Job: hold the gripper's drive inside a robot's forearm channel. Quantity: 2,000 a year.

Datum: the elbow axis, forearm hanging; x outboard, y back, z up.

Forearm: inner face of its outboard wall at x = 17.5, where M2 screws come in from outside through 2.4 mm holes at y = ±8, z = -103.7 and need threads. Cheeks' inner faces at y = ±17.5. A fixed tab, 12 mm wide, has its underside at z = -63.5.

Drive: output axis along y at x = -1, z = -89.5. Case faces at y = ±11.5, each with M2 threads at x = 10, z = -83.5 and -70.5. The case reaches x = 12.2. A 12 mm boss stands on the axis at both faces, then 20 mm discs from y = ±15.5 outward.

Stall torque is 1.2 N·m. Gripping tips the drive's upper end outboard, against the wall; opening the hand against an obstacle tips it the other way.

The drive is screwed on two opposite faces, the forearm on a third, so the holder is a small U. It is laser cut and folded from 2 mm aluminium 5052-H32.

Its plate lies on the forearm's wall and carries two clinch nuts. Its cheeks are 23.2 mm apart, 0.1 mm a side more than the case, and the screws draw them shut. They end at x = 7, which leaves 2 mm to the boss. Their outer faces leave 1.9 mm to the discs, for screw heads 1.6 mm high. The plate's top stops 0.4 mm under the forearm's tab. The screws have 0.2 mm of play each way in the forearm's holes, so it is they that keep the holder from sliding up; the tab is only a stop in reserve.

In gripping, the top of the plate presses on the wall, 40 mm above the screws, and so takes part of the moment off the plate below the cheeks.

Opening against an obstacle is the weak direction. The whole 1.2 N·m then bends the plate across its nut holes. In 1.5 mm sheet that makes 1,200 / (16 x 1.5² / 6) = 200 MPa, about yield. So the holder is of 2 mm sheet, which bears a stalled drive at 1,200 / (16 x 2² / 6) = 113 MPa.

The part in CadQuery (millimetres):

```python
"""Hand holder. Holds the hand servo inside the forearm"""

from math import sqrt
import cadquery as cq

BOTH = (-1, 1)
T = 2.0  # a stalled drive bends the plate across its nut holes
R = T
GAP = 0.4
PLAY = 0.1
M2_CLEAR = 2.2
NUT_HOLE = 3.6
SMALL_H = 11.5
SMALL_ROWS = (6, 19)
SMALL_HOLE_Y = 11
SMALL_BAY = SMALL_H + PLAY
FOREARM_X = 19
FOREARM_T = 1.5  # the forearm's own sheet
JAW_AT = (-1, -89.5)
HAND_SCREW = (8, -103.7)


def mirrored(points):
    """The whole outline from its half at positive u."""
    return [*points, *[(-u, v) for u, v in reversed(points)]]


face, flat, top, end = FOREARM_X - FOREARM_T - T, SMALL_BAY - R, -63.5 - GAP, -107.5
x, z = JAW_AT[0] + SMALL_HOLE_Y, JAW_AT[1]

plate = (
    cq.Workplane("YZ")
    .workplane(offset=face)
    .polyline(mirrored([(flat + R, end), (flat + R, z - 10), (flat, z - 8), (flat, top)]))
    .close()
    .pushPoints([(s * HAND_SCREW[0], HAND_SCREW[1]) for s in BOTH])
    .circle(NUT_HOLE / 2)
    .extrude(T)
    .edges("|X")
    .edges("<Z")
    .fillet(2)
)

# one side wall with its bend, drawn in section
inner, outer = R / sqrt(2), (R + T) / sqrt(2)
wall = (
    cq.Workplane("XY")
    .workplane(offset=z)
    .moveTo(face, flat)
    .lineTo(face + T, flat)
    .threePointArc((face - R + outer, flat + outer), (face - R, SMALL_BAY + T))
    .lineTo(x - 3, SMALL_BAY + T)
    .lineTo(x - 3, SMALL_BAY)
    .lineTo(face - R, SMALL_BAY)
    .threePointArc((face - R + inner, flat + inner), (face, flat))
    .close()
    .extrude(top - z)
    .edges("|Y")
    .edges("<X")
    .fillet(1.5)
)

screw_holes = (
    cq.Workplane("XZ")
    .pushPoints([(x, z + row) for row in SMALL_ROWS])
    .circle(M2_CLEAR / 2)
    .extrude(SMALL_BAY + 2 * T, both=True)
)

holder = plate.union(wall).union(wall.mirror("XZ")).cut(screw_holes)

result = holder
```
